Fixed to a Ø14 motor shaft with a 5 mm key, this part turns at 3,000 rpm and bends a thin ball bearing oval, so that the gear cup round it rises 0.5 mm on one axis and falls 0.5 mm on the other. Taking the inner ring's face away from the motor as zero, the ring (bore 45, 6.5 wide, 1.3 thick, pressed on from the motor side) reaches to +6.5 mm, its loose plastic cage has a Ø49.3 bore, and a 1 mm retaining plate with a Ø24.2 hole lies from -2.6 to -1.6 mm, held by three M2.5 × 5 screws on Ø31; six Ø4.5 grease holes pierce it on the same circle, each 30° from a screw. Each ball has 0.01 mm of play to each ring, of which the press fit uses 0.005 mm in all; screw heads in the cup stand at -12.8 mm, the shaft passes up to 3.6 N m in a shock, grease must get through to both sides, and 6,000 are needed a year.

The seat must lift 0.5 mm plus the remaining play: 0.5 + 0.02 - 0.005 = 0.515. Round a mean of Ø45.01, that makes an ellipse of 46.04 × 43.98, a light press fit in the ring.

I make it solid, from tempered 42CrMo4 bar. It is turned, and the bore and ellipse are then milled in one holding so that they stay true to each other.

- A 30° lead-in takes 0.6 off the rim. Even the long axis then starts at 44.84, inside the round ring's 45 bore.
- A Ø48 collar stops the ring and clears the cage.
- The Ø24 hub fits the plate and leaves about 2.4 mm over the keyway's corners. It ends at -8, clear of the screw heads.
- Six Ø5.5 holes let grease through. Between them lie three M2.5 threads, 6.3 long for 4 mm of screw.

The model, in CadQuery:

```python
"""Cam. z runs toward the motor from the hub's end in the cup; the brief's zero, the inner ring's face away from the motor, lies at z = 8."""

import math
import cadquery as cq

EDGE = 0.5  # radius in the recess's corners
LEAD = 0.3  # chamfers on bore, hub, collar and recess
GRIP = 0.01  # the cam's mean diameter is so much larger than its bearing's bore: its girth is that of an m5 seat, which leaves the thin rings some play
LIFT = 0.5  # over the balls, the cam raises the cup's rim so far on its long axis, and lets it fall as far on the short one
CAM_L = 20.2
CAM_D = 45  # the bearing's bore; the ellipse's mean diameter is GRIP larger
CAM_BORE, KEY_W, KEY_OVER = 14, 5, 16.3  # H7, with a keyway to DIN 6885
HUB_D = 24
COLLAR_D, COLLAR_AT, SEAT_AT = 48, 6.4, 8
CAM_LEAD, CAM_LEAD_ANGLE = 0.6, 30  # lead-in for the bearing: even on the long axis it begins inside the bore of the round ring
CAM_RECESS_D, CAM_RECESS = 40, 1.8
CAM_PCD, CAM_HOLES, CAM_HOLE_D, CAM_HOLE_ANGLE = 31, 6, 5.5, 37.5
STOP_SCREWS, STOP_THREAD = 3, 2.5  # M2.5
STOP_SCREW_ANGLE = CAM_HOLE_ANGLE + 180 / CAM_HOLES
INNER_RACE_W = 6.5
BALL_PLAY = 0.01
CAM_LIFT = LIFT + 2 * BALL_PLAY - GRIP / 2  # on its long axis the cam also takes up the play that its fit leaves
CAM_FACE = SEAT_AT + INNER_RACE_W
RECESS_AT = CAM_FACE - CAM_RECESS
MOUTH = 0.8  # the grease holes' mouths are half of this wider than the holes, and the threads' a quarter
CAM = [
    (CAM_BORE, 0),
    (HUB_D, 0),
    (HUB_D, COLLAR_AT),
    (COLLAR_D, COLLAR_AT),
    (COLLAR_D, CAM_FACE),
    (CAM_RECESS_D, CAM_FACE),
    (CAM_RECESS_D, RECESS_AT),
    (HUB_D, RECESS_AT),
    (HUB_D, CAM_L),
    (CAM_BORE, CAM_L),
]


def ring(d, z):
    """Picks the round edge of diameter d at height z."""
    return lambda e: e.geomType() == "CIRCLE" and abs(e.radius() - d / 2) < 1e-3 and abs(e.Center().z - z) < 1e-3


def polar(r, degrees):
    return r * math.cos(math.radians(degrees)), r * math.sin(math.radians(degrees))


def bolt_circle(pcd, count, first=0):
    return [polar(pcd / 2, first + 360 * k / count) for k in range(count)]


def through_hole(d, length, mouth=MOUTH):
    """A hole from z = 0 up, chamfered at both ends, to be cut from a piece."""
    c = mouth / 2
    return (
        cq.Workplane("XZ")
        .polyline([(0, 0), (d / 2 + c, 0), (d / 2, c), (d / 2, length - c), (d / 2 + c, length), (0, length)])
        .close()
        .revolve(360, (0, 0, 0), (0, 1, 0))
    )


GREASE_HOLES = bolt_circle(CAM_PCD, CAM_HOLES, CAM_HOLE_ANGLE)
STOP_SCREW_HOLES = bolt_circle(CAM_PCD, STOP_SCREWS, STOP_SCREW_ANGLE)


def oval(d, lift):
    """The half axes of the ellipse into which the cam bends a circle of diameter d."""
    return d / 2 + lift, d / 2 - lift


# hub and collar, with the recess round the hub
cam = (
    cq.Workplane("XZ")
    .polyline([(d / 2, z) for d, z in CAM])
    .close()
    .revolve(360, (0, 0, 0), (0, 1, 0))
    .faces("<Z").edges().chamfer(LEAD)
    .faces(">Z").edges().chamfer(0.2)
    .edges().filter(ring(HUB_D, COLLAR_AT)).fillet(0.2)
    .edges().filter(ring(COLLAR_D, COLLAR_AT)).chamfer(LEAD)
    .edges().filter(ring(HUB_D, RECESS_AT)).fillet(EDGE)
    .edges().filter(ring(CAM_RECESS_D, RECESS_AT)).fillet(EDGE)
    .edges().filter(ring(CAM_RECESS_D, CAM_FACE)).chamfer(LEAD)
)

# elliptical seat, with a lead-in for the bearing
lead_l = CAM_LEAD / math.tan(math.radians(CAM_LEAD_ANGLE))
lead_in = (
    cq.Workplane("XY", origin=(0, 0, CAM_FACE - lead_l))
    .ellipse(*oval(CAM_D + GRIP, CAM_LIFT))
    .workplane(offset=lead_l)
    .ellipse(*oval(CAM_D + GRIP - 2 * CAM_LEAD, CAM_LIFT))
    .loft(ruled=True)
)
seat = (
    cq.Workplane("XY", origin=(0, 0, SEAT_AT))
    .ellipse(*oval(CAM_D + GRIP, CAM_LIFT))
    .extrude(INNER_RACE_W - lead_l)
    .union(lead_in)
)
cam = cam.cut(cq.Workplane("XY", origin=(0, 0, SEAT_AT)).circle(COLLAR_D).extrude(INNER_RACE_W).cut(seat))

# grease holes and the stop's threads
cam = (
    cam.copyWorkplane(cq.Workplane("XY", origin=(0, 0, RECESS_AT)))
    .pushPoints(GREASE_HOLES)
    .cskHole(CAM_HOLE_D, CAM_HOLE_D + MOUTH / 2, 90)
)
thread = through_hole(STOP_THREAD, RECESS_AT - COLLAR_AT, MOUTH / 4)
for x, y in STOP_SCREW_HOLES:
    cam = cam.cut(thread.translate((x, y, COLLAR_AT)))

# keyway
cam = cam.cut(cq.Workplane("XY").rect(KEY_W, KEY_OVER - CAM_BORE / 2, centered=(True, False)).extrude(CAM_L))

result = cam
```
